A robot's main board, amplifier and fuse box need a common mount on the rear of its 40 mm square column, whose corners are rounded to 4 mm. Measured from the panel's centre, y up, two M5 bolts pass through the column at (0, ±105). Their heads lie on the computer's panel at the front and their nuts on this one, and they are tightened before the robot's shells go on. The board, 170 × 100 mm, is held at (±80, 1) and (±80, 91), and propped at (13, 80.5) and (−13, 11.5). The amplifier, 90 × 50 mm, has holes 82 × 42 mm apart about (−50, −55). The fuse box takes M4 screws at (50, −22) and (50, −94). Both boards need 8 mm of air behind them. Plugs are pushed on with up to 50 N, as far out as x = 78. All later work on the boards and the fuse box is done from the rear, through a hatch. The robot is built 100 times a year.

A flat 2 mm aluminium sheet, 200 × 236 mm with rounded corners, is enough, and a laser cuts it with all its holes. The column's flat supports only the middle 32 mm, so a plug at x = 78 loads the standoffs at x = 80, 64 mm beyond the support. If just 60 mm of the panel's height resists, the stress is 50 × 64 / (60 × 2² / 6) = 80 MPa, half of the 160 MPa or so at which the sheet, 5052-H32, yields.

Because the fitter then reaches only one side, neither the boards nor the fuse box may need a nut held from behind. The boards stand on press-in standoffs in 4.2 mm holes. These finish flush with the back, so some can sit directly over the column. The fuse box screws into two clinch nuts in 5.4 mm holes. Those stand proud at the back, and at x = 50 they lie clear of the column.

The part in FreeCAD (millimetres):

```python
"""Control panel."""

import FreeCAD as App
import Part
from FreeCAD import Vector

CLEAR = {3: 3.4, 4: 4.5, 5: 5.5, 6: 6.6}  # clearance holes by screw size
SIDES = (1, -1)
CLINCH_D = 5.4  # M4 clinch nuts
UNIT_EAR = 6
PANEL_W = 200
PANEL_H = 236
PANEL_T = 2
PANEL_BOLT = 105
STANDOFF_D = 4.2
BOARD_Y = 46
BOARD_PITCH = (160, 90)
BOARD_PROP = (13, 34.5)
AMPLIFIER_AT = (-50, -55)
AMPLIFIER_PITCH = (82, 42)
FUSE_BLOCK, FUSE_BLOCK_AT = (60, 80, 40), (50, -58)  # it faces the rear hatch


def grid(x, y, at=(0, 0)):
    """The four corners of a rectangle x by y."""
    return [(at[0] + i * x / 2, at[1] + j * y / 2) for i in SIDES for j in SIDES]


def punch(plate, spots, d):
    """Round holes through the plate."""
    return plate.cut([Part.makeCylinder(d / 2, PANEL_T + 2, Vector(x, y, -1)) for x, y in spots])


BOARD_POSTS = grid(*BOARD_PITCH) + [(s * BOARD_PROP[0], s * BOARD_PROP[1]) for s in SIDES]  # two more posts bear the push on the plugs
BOARD_HOLES, AMPLIFIER_HOLES = [(x, y + BOARD_Y) for x, y in BOARD_POSTS], grid(*AMPLIFIER_PITCH, AMPLIFIER_AT)
FUSE_HOLES = [(FUSE_BLOCK_AT[0], FUSE_BLOCK_AT[1] + s * (FUSE_BLOCK[0] / 2 + UNIT_EAR)) for s in SIDES]
holes = BOARD_HOLES + AMPLIFIER_HOLES
nuts = FUSE_HOLES

panel = Part.makeBox(PANEL_W, PANEL_H, PANEL_T, Vector(-PANEL_W / 2, -PANEL_H / 2, 0))
panel = panel.makeFillet(10, [e for e in panel.Edges if e.BoundBox.ZLength > PANEL_T / 2])
panel = punch(panel, [(0, s * PANEL_BOLT) for s in SIDES], CLEAR[5])
panel = punch(panel, holes, STANDOFF_D)
panel = punch(panel, nuts, CLINCH_D)

result = panel
Part.show(result)
```
